Joins a small solar panel to the steel seat on which it tilts.

Datum: the centre of the seat's flat top; x and y along its edges.

- Seat: flat over 22 mm in x and 16 mm in y, coated steel, with a 2.2 mm hole in the middle and 1 mm corner radii on its free side.
- Panel: 65 × 65 mm epoxy board, 16 g, with no holes. Its farther side edge is at y −38.5. Its back must lie 1 mm above the seat.
- Loads: 2 N up or down on any panel edge; 45 N mm about y each time the panel is tilted.
- The two surfaces may be slightly uneven and expand differently in the sun.
- A pupil makes the joint in seconds, without wet glue.
- Dry outdoor use.
- 50,000 a year.

Wet glue is ruled out and screws have nothing to hold in the panel, which leaves double-sided tape. A foam core 1 mm thick fills the set gap, follows uneven surfaces and lets steel and board expand by different amounts.

The longest lever is that of 2 N at the far side edge, 38.5 mm from the pad's centre. Over 22 × 16 mm this gives 77 N mm/939 mm³ plus 2 N/352 mm², about 0.09 MPa at the pad's edge, and about 0.14 MPa if the 2 N acts at a corner of the panel. Foam tape usually holds 0.35 MPa or more for short pulls, but this bond still has to be tested. Tilting adds only about 0.04 MPa. A smaller pad would give margin away for nothing, so it uses the whole flat.

The corners are rounded to 1 mm, like the seat's, so that no glue overhangs and gathers dirt. The piece is die cut from tape.

The part in CadQuery (millimetres):

```python
"""Panel pad. Double-sided foam tape between the seat and the panel"""

import cadquery as cq

BRACKET_CORNER = 1
SEAT_L, SEAT_W = 22, 16  # the flat that the panel's pad covers
TAPE_T = 1

pad = (
    cq.Workplane("XY")
    .rect(SEAT_L, SEAT_W)
    .extrude(TAPE_T)
    .edges("|Z")
    .fillet(BRACKET_CORNER)
)

result = pad
```
